The left rear upright of a laboratory cabinet's stand joins a welded side frame to two removable cross rails.

- Datum: the bottom of the side frame. The frame is 550 mm high.
- Its top and bottom rails are 30 mm wide, 40 mm high tubes with 2 mm walls. They run forward from this upright and must form closed, flush corners with it.
- The cross rails butt against its inner side, centred 87 and 450 mm up and 20 mm from the frame's rear face. Each rail end has an M10 thread.
- M10 x 16 screws enter from the outer side. Their heads are 16 mm across and 10 mm high, and may not project. Snap-in caps made for 20 mm holes then close the outer side; they reach 8 mm in.
- Worst load: 1,050 N downward, when two diagonal legs carry the cabinet.
- Indoor use, wiped with 70% ethanol.
- 1,000 a year.

The leg must continue the frame's tube section and hide two screw heads. I use the same 30 x 40 x 2 mm S235 tube, sawn, drilled, welded and powder coated.

Both ends are mitred at 45 degrees. The rear face is 550 mm long and the front face 470 mm, so the corners close without end caps.

At each cross rail, a 20 mm hole in the outer wall admits the 16 mm screw head, then takes the cap that hides it. An 11 mm hole in the inner wall passes the M10 thread. The head bears inside on that wall and ends 12 mm from the inner face, well within the 30 mm tube. Clamping only one wall also avoids squeezing the tube flat.

About 200 mm² of steel remains at the holes. Under 1,050 N that is roughly 5 MPa, so the section is set by the joints, not by compression.

The part in CadQuery (millimetres):

```python
"""Left rear leg.

The origin is the tube's centre, 275 mm above the bottom of the side frame.
+X points to the cross rails, +Y to the rear and +Z up.
BASE, STAND_LOW and RAILS are heights above the floor.
"""

import cadquery as cq

CLEAR = {3: 3.4, 4: 4.5, 5: 5.5, 6: 6.6, 8: 10, 10: 11}  # clearance holes
BASE = 630
TUBE_W, TUBE_H, TUBE_WALL, TUBE_R = 30, 40, 2, 3
STAND_LOW = 80
LEG = BASE - STAND_LOW
RAILS = [167, 530]
ACCESS = 20

holes = [(0, z - STAND_LOW - LEG / 2) for z in RAILS]

# Rectangular tube
bore = (
    cq.Workplane("XY")
    .box(TUBE_W - 2 * TUBE_WALL, TUBE_H - 2 * TUBE_WALL, LEG)
    .edges("|Z")
    .fillet(TUBE_R - TUBE_WALL)
)
tube = cq.Workplane("XY").box(TUBE_W, TUBE_H, LEG).edges("|Z").fillet(TUBE_R).cut(bore)

# 45 degree mitres, long side at +Y
mitred = (
    cq.Workplane("YZ")
    .polyline([
        (TUBE_H / 2, -LEG / 2),
        (TUBE_H / 2, LEG / 2),
        (-TUBE_H / 2, LEG / 2 - TUBE_H),
        (-TUBE_H / 2, -LEG / 2 + TUBE_H),
    ])
    .close()
    .extrude(TUBE_W, both=True)
)

# Access holes in the -X wall, bolt holes in the +X wall
access_holes = (
    cq.Workplane("YZ", origin=(-TUBE_W / 2, 0, 0))
    .pushPoints(holes)
    .circle(ACCESS / 2)
    .extrude(10)
)
bolt_holes = (
    cq.Workplane("YZ", origin=(TUBE_W / 2, 0, 0))
    .pushPoints(holes)
    .circle(CLEAR[10] / 2)
    .extrude(-8)
)

result = tube.intersect(mitred).cut(access_holes).cut(bolt_holes)
```
